Foot of an unpowered display arm that hangs from a robot flange. Datum: the flange's centre, on its face.

- The flange is 195 mm square with a 40 mm bore. It has M8 threads at (±85, 0) and (0, ±85), 18.5 mm deep.
- Two 8 mm dowels stand 5.5 mm out of it, at (60.1, 60.1) and (-60.1, -60.1). The arm must slip over them by hand.
- The arm's box, a 140 mm square tube with a 5 mm wall, is welded to the other side, centred. Its weld needs 5 mm of room outside the tube.
- Screws are driven from the arm's side, straight along their axes.
- Bending moment from the arm: up to 300 N m.
- Stay within 200 mm square.
- One per arm, 60 a year.

I match the flange with a 195 mm square of 9.53 mm S355, laser cut with the same 40 mm bore.

The screws sit 85 mm out and the box wall ends at 70, so the plate bends over 15 mm. If one screw took 300 N m across the 170 mm circle, it would pull 1.8 kN. On a strip 50 mm wide that makes about 35 MPa.

The screw holes are 9 mm, countersunk to 17.9 mm on the arm's side. That leaves 6 mm between head and box for the weld, and 3.5 mm to the plate's edge.

The dowel holes are 8.1 mm, a slip fit. They fall just inside the box's corners, so I drill them from the open face after welding, when the plate no longer moves.

The part in build123d (millimetres):

```python
"""Base plate. z = 0 is its arm side; the flange's face, the brief's datum, is at z = -9.53."""

import math
from build123d import *

T10 = 9.53
CLEAR = {6: 6.6, 8: 9, 10: 11, 12: 13.5}
PIN = 8  # ISO 2338 m6 dowels
PIN_HOLE = PIN + 0.1
FLANGE = 195
FLANGE_R = 8
FLANGE_BORE = 40
ROBOT_PCD, ROBOT_SCREW = 170, 8
FLANGE_PIN_ANGLE = 45


def quarters(radius, start):
    """Four places on a circle."""
    return [(radius * math.cos(math.radians(start + turn)), radius * math.sin(math.radians(start + turn))) for turn in range(0, 360, 90)]


FLANGE_PINS = quarters(ROBOT_PCD / 2, FLANGE_PIN_ANGLE)[::2]
ROBOT_SINK = 2.24 * ROBOT_SCREW  # ISO 10642

with BuildPart() as plate:
    with BuildSketch():
        RectangleRounded(FLANGE, FLANGE, FLANGE_R)
        Circle(FLANGE_BORE / 2, mode=Mode.SUBTRACT)
    extrude(amount=-T10)
    with Locations(*quarters(ROBOT_PCD / 2, 0)):
        CounterSinkHole(CLEAR[ROBOT_SCREW] / 2, ROBOT_SINK / 2, counter_sink_angle=90)
    with Locations(*FLANGE_PINS):
        Hole(PIN_HOLE / 2)

result = plate.part
```
